People walk past the end of a robot's horizontal beam at about head height. The open tube needs a smooth, rounded nose, and this piece is its curved wall.

- The tube is steel, 160 mm wide and 90 mm high, with 5 mm walls and outer corner radii of 7.5 mm. Its end is sawn square.
- Two flat steel cheeks close the nose's sides. Each is a half disc of 45 mm radius and 3 mm thick, its outer face flush with the tube's side and its straight edge on the tube's end.
- The finished nose must be flush with the tube at top and bottom and with the cheeks' rims, with no step under the paint.
- It carries no working load, only knocks.
- Oil mist and dust must stay out of the tube.
- Yearly need: 300.

Flush surfaces settle the outside: a half round of 45 mm radius that runs tangentially into the tube's top and bottom.

The band fits between the cheeks, so it is 160 − 2 × 3 = 154 mm wide. Laid over their rims instead, it would stand proud by its own thickness.

I use 3 mm S235. It matches the cheeks, so the corner seams join equal thicknesses, and its ends land on the tube's 5 mm walls. It can be welded all round and ground flush before painting. At the tube's rounded corners the nose's square ones stand proud, so weld and grinding must blend them there. Ground flush and no more, the nose would be round only in side view and keep a square steel edge along both sides of the half round, at head height. So I have these edges ground to a 2 mm radius after welding, before painting. Away from the blended corners, this stays within the cheeks' 3 mm and 1 mm clear of the joints, so the band needs no rounding of its own.

The blank is a plain laser-cut rectangle, about π × 43.5 = 137 mm long, rolled to the half round. Pressing a domed cap in one piece would need a tool of its own, which 300 a year hardly repays for a cover without load.

The model, in OpenSCAD:

```openscad
// Nose band.

$fn = 96;

beam_width = 160;
beam_height = 90;
nose_t = 3;  // the cheeks' too, whose outer edges are ground to a 2 mm radius after welding
eps = 0.01;

module band() {
    rotate([90, 0, 0])
        linear_extrude(height = beam_width - 2 * nose_t, center = true)
            difference() {
                circle(r = beam_height / 2);
                circle(r = beam_height / 2 - nose_t);
                translate([0, -beam_height / 2 - eps])
                    square([beam_height, beam_height + 2 * eps]);
            }
}

band();
```
